Two equal double gears sit one after the other in the reduction train of a valve actuator. Each must slow the motion by 3.125. At two per actuator we need 6,000 a year.

All gears are module 0.8. Heights are from the seat of the slower gear's axle. That gear drives a 72-tooth wheel, 35.2 mm away and lying from 1 to 8 mm. The faster gear's axle stands 26.4 mm from the slower one's, with its seat at 4.9 mm. It is driven by a 16-tooth pinion, also 26.4 mm away, whose lower end is at 14.8 mm. Above the faster gear, another wheel can come down to 18.5 mm.

The axles are stainless, 5.96 mm across, with 13.3 mm between seat and head. The gears turn freely on them, at about 325 and 104 rpm.

At the motor's short-time peak the slower gear carries 1.6 N m. The housing is closed and greased once, for life.

A ratio of 3.125 at 26.4 mm between axles gives 50 and 16 teeth. The same piece has to work at both heights.

The 16-tooth pinion is 9 mm long, although the wheel it drives is only 7 mm wide. The extra length lifts the gear's own 50-tooth wheel 1 mm clear of that wheel, which it overlaps in plan. With a 7 mm pinion the two would collide. The 50-tooth wheel is 4 mm wide. Together they make 13 mm, which leaves 0.3 mm of float on the axle.

At 1.6 N m the pinion's teeth carry 1,600 / 6.4 = 250 N, or about 150 N/mm² of bending over the 7 mm in mesh. Hardened sintered steel stands that.

Sintering suits the shape and 6,000 a year: both sets of teeth are pressed at once, and the small one needs no room for a cutter to run out. The pores hold oil, so the honed 6 mm bore runs on its axle without a bush.

CAD program (CadQuery, mm):

```python
"""Cluster gear."""

import math
import cadquery as cq


def tan(degrees):
    return math.tan(math.radians(degrees))


def polar(radius, degrees):
    return radius * math.cos(math.radians(degrees)), radius * math.sin(math.radians(degrees))


MODULE = 0.8
BACKLASH = 0.1
PINION = 16
WHEEL = 50
WHEEL_W = 4
CLUSTER_PINION_W = 9
GEAR_BORE = 6


def teeth(count, module=MODULE):
    """A 20 degree involute spur gear with a tooth on +x."""
    pitch = module * count / 2
    base, root, tip = pitch * math.cos(math.radians(20)), pitch - 1.25 * module, pitch + module

    def half(r):
        a = math.acos(min(base / r, 1))
        return math.degrees((math.pi * module - BACKLASH) / 4 / pitch + tan(20) - math.radians(20) - math.tan(a) + a)

    start = max(base, root)
    middle = (start + tip) / 2
    gear = cq.Workplane("XY").moveTo(*polar(root, -half(root)))
    for at in (k * 360 / count for k in range(count)):
        if start > root:
            gear = gear.lineTo(*polar(start, at - half(start)))
        gear = (
            gear.threePointArc(polar(middle, at - half(middle)), polar(tip, at - half(tip)))
            .lineTo(*polar(tip, at + half(tip)))
            .threePointArc(polar(middle, at + half(middle)), polar(start, at + half(start)))
        )
        if start > root:
            gear = gear.lineTo(*polar(root, at + half(root)))
        gear = gear.lineTo(*polar(root, at + 360 / count - half(root)))
    return gear.close()


pinion = teeth(PINION).extrude(CLUSTER_PINION_W)
wheel = teeth(WHEEL).extrude(WHEEL_W).translate((0, 0, CLUSTER_PINION_W))

result = (
    pinion.union(wheel)
    .faces("<Z")
    .workplane(origin=(0, 0, 0))
    .hole(GEAR_BORE)
)
```
